On a quadcopter's nose, two upright plates guard the flight camera and carry the front of the roof. This is the left one; 2,000 a year.

- Datum: x to the tail from the stack centre, y to the right, z = 0 on the deck's top.
- The inner face lies at y = -10.
- Deck: its front edge is at x = -75.3. An M3 screw projects 3 mm up at (-71, -13).
- Roof: underside at z = 24. An M3 screw projects 5 mm down at (-71.5, -13).
- Tail: a post's top is at (-32.7, -13), z = 19; an M3 screw passes from the roof into it.
- A soft camera insert passes through an opening with (x, z) corners (-73, 17.3), (-65.4, 14.7), (-66, 11.3), (-71.2, 6.4), (-78.1, 6.4), radius 1.6. Its flange bears on a face at y = -12.5 and reaches up to 1 mm past the opening.
- The camera's rim reaches x = -86.
- An action camera on the roof adds 6 N; crashes hit the nose hard.

The nose takes hard hits, so the plate is 7075-T6, milled and anodised.

It is 6 mm thick, because the M3 threads run up and down inside it at y = -13: that leaves 1.5 mm of metal on each side of them. Only the rim needs this. Inside it the plate is recessed 3.5 from outside, to a 2.5 web that gives the insert's flange its face at y = -12.5. A window and smaller openings lighten the web further.

The front edge slopes forward to a chin whose rounded tip ends at x = -87.8, 1.8 mm ahead of the camera's rim, so a flat wall meets metal before it meets the camera. A chin about level with the rim, its tip at x = -85.9, would not guard the camera: in forward flight, 25° nose down, the camera would lead the plate by about 1.5 mm. The edge therefore stands 2 mm further forward than that, with its corners at x = -79.3 under the roof and -88.2 at the chin. Along the line of flight this gains 2 × cos 25° = 1.8 mm, so the plate leads the camera by about 0.3 mm. The right plate mirrors this one, so the wall meets both. Below the chin a lip hangs 1.1 mm ahead of the deck's edge and takes a frontal knock before the laminate does.

The tail is 5 mm high, from the post's top to the roof, with a 3.2 clearance hole.

The model, in FreeCAD:

```python
"""Left cage plate. Here z = 0 lies 18.5 below the deck's top; x and y are as in the brief."""

import math
import FreeCAD as App
import Part
from FreeCAD import Vector

ARM_Z = 10
ARM_T = 5.5
DECK_T = 3
TOP_T = 2
LONG_POST = 24
SHORT_POST = 19
DECK_Z = ARM_Z + ARM_T
DECK_TOP = DECK_Z + DECK_T
TOP_Z = DECK_TOP + LONG_POST
ROOF = TOP_Z + TOP_T
POST_Y = 13
NOSE_X = -71.5
CHIN_X = -71
FRONT_X = -32.7
M3_CLEAR = 3.2
EDGE = 0.4  # chamfer on plates
CAGE_GAP, CAGE_T, CAGE_WEB = 20, 6, 2.5  # takes cameras 19 to 20 wide
CAGE_TAIL_Z, NOSE_THREAD = DECK_TOP + SHORT_POST, 6
CAGE_OUTLINE = [(-79.3, TOP_Z), (-88.2, 24), (-79.6, 19.6, 1.6), (-79, 15.8, 0.6), (-76.4, 15.8, 0.6), (-76.4, DECK_TOP, 1.1), (-65.8, DECK_TOP), (-65.8, 25, 1.6), (-57.7, 25.7),
                (-52.3, 35.9, 1.6), (-41.5, 35.9), (-39.6, CAGE_TAIL_Z, 1.6), (-29.7, CAGE_TAIL_Z, 0.6), (-29.7, TOP_Z, 0.6)]
CAGE_SLOT = [(-53.2, 37.4), (-41.8, 37.4), (-40, 39.2), (-41.8, 41)]
CAGE_RECESS = [(-73.6, 37.4), (-80.4, 23), (-78, 21.7), (-67.4, 21.7), (-67.4, 26.6), (-58.8, 27.3), *CAGE_SLOT, (-64.4, 41), (-68.3, 38)]
CAGE_WINDOW = [(-64.4, 41), (-65.6, 38.6), (-59.8, 37.6), (-55.4, 33.4), *CAGE_SLOT]
CAGE_OVAL, CAGE_EYE, CAGE_VENT = (-61.6, 30), (-63, 33.7), (-73.4, 22.9)
INSERT_PLUG = [(-73, 35.8), (-65.4, 33.2), (-66, 29.8), (-71.2, 24.9), (-78.1, 24.9)]


def outline(points, y, radius=0):
    """A flat face at y through the x-z points, its corners rounded; a third number is that corner's own radius."""
    spots, corners = [Vector(p[0], y, p[1]) for p in points], []
    for k, p in enumerate(spots):
        back, on = spots[k - 1] - p, spots[(k + 1) % len(spots)] - p
        half = back.getAngle(on) / 2
        cut = min((points[k][2] if len(points[k]) > 2 else radius) / math.tan(half), 0.48 * back.Length, 0.48 * on.Length)
        back.normalize()
        on.normalize()
        middle = (back + on).normalize()
        corners.append((p + back * cut, p + middle * (cut * (1 - math.sin(half)) / math.cos(half)), p + on * cut) if cut > 0.02 else (p,))
    edges = []
    for corner, following in zip(corners, corners[1:] + corners[:1]):
        if len(corner) == 3:
            edges.append(Part.Arc(*corner).toShape())
        edges.append(Part.LineSegment(corner[-1], following[0]).toShape())
    return Part.Face(Part.Wire(edges))


def slot(centre, y, length, width):
    """A flat face at y: a slot along x with round ends, length over all."""
    x, z = centre
    r = width / 2
    a = length / 2 - r
    return Part.Face(Part.Wire([
        Part.LineSegment(Vector(x - a, y, z - r), Vector(x + a, y, z - r)).toShape(),
        Part.Arc(Vector(x + a, y, z - r), Vector(x + a + r, y, z), Vector(x + a, y, z + r)).toShape(),
        Part.LineSegment(Vector(x + a, y, z + r), Vector(x - a, y, z + r)).toShape(),
        Part.Arc(Vector(x - a, y, z + r), Vector(x - a - r, y, z), Vector(x - a, y, z - r)).toShape(),
    ]))


inner, outer = -CAGE_GAP / 2, -CAGE_GAP / 2 - CAGE_T
through = Vector(0, -CAGE_T, 0)

part = outline(CAGE_OUTLINE, inner, 1.2).extrude(through)
part = part.makeChamfer(EDGE, [e for e in part.Edges if abs(e.CenterOfMass.y - outer) < 0.01])

recess = outline(CAGE_RECESS, outer, 1.1).extrude(Vector(0, CAGE_T - CAGE_WEB, 0))
part = part.cut(recess).removeSplitter()

openings = [
    outline(CAGE_WINDOW, inner, 1.1).extrude(through),
    outline(INSERT_PLUG, inner, 1.6).extrude(through),
    slot(CAGE_OVAL, inner, 5.6, 3.6).extrude(through),
    slot(CAGE_VENT, inner, 9, 2.1).extrude(through),
    Part.makeCylinder(0.9, CAGE_T, Vector(CAGE_EYE[0], inner, CAGE_EYE[1]), Vector(0, -1, 0)),
]
part = part.cut(openings).removeSplitter()

holes = [
    Part.makeCylinder(1.5, NOSE_THREAD, Vector(NOSE_X, -POST_Y, TOP_Z - NOSE_THREAD)),
    Part.makeCylinder(1.25, NOSE_THREAD + 3, Vector(NOSE_X, -POST_Y, TOP_Z - NOSE_THREAD - 3)),
    Part.makeCylinder(1.5, CAGE_VENT[1] - DECK_TOP, Vector(CHIN_X, -POST_Y, DECK_TOP)),
    Part.makeCylinder(M3_CLEAR / 2, ROOF, Vector(FRONT_X, -POST_Y, 0)),
]
for hole in holes:
    part = part.cut(hole).removeSplitter()

result = part
Part.show(result)
```
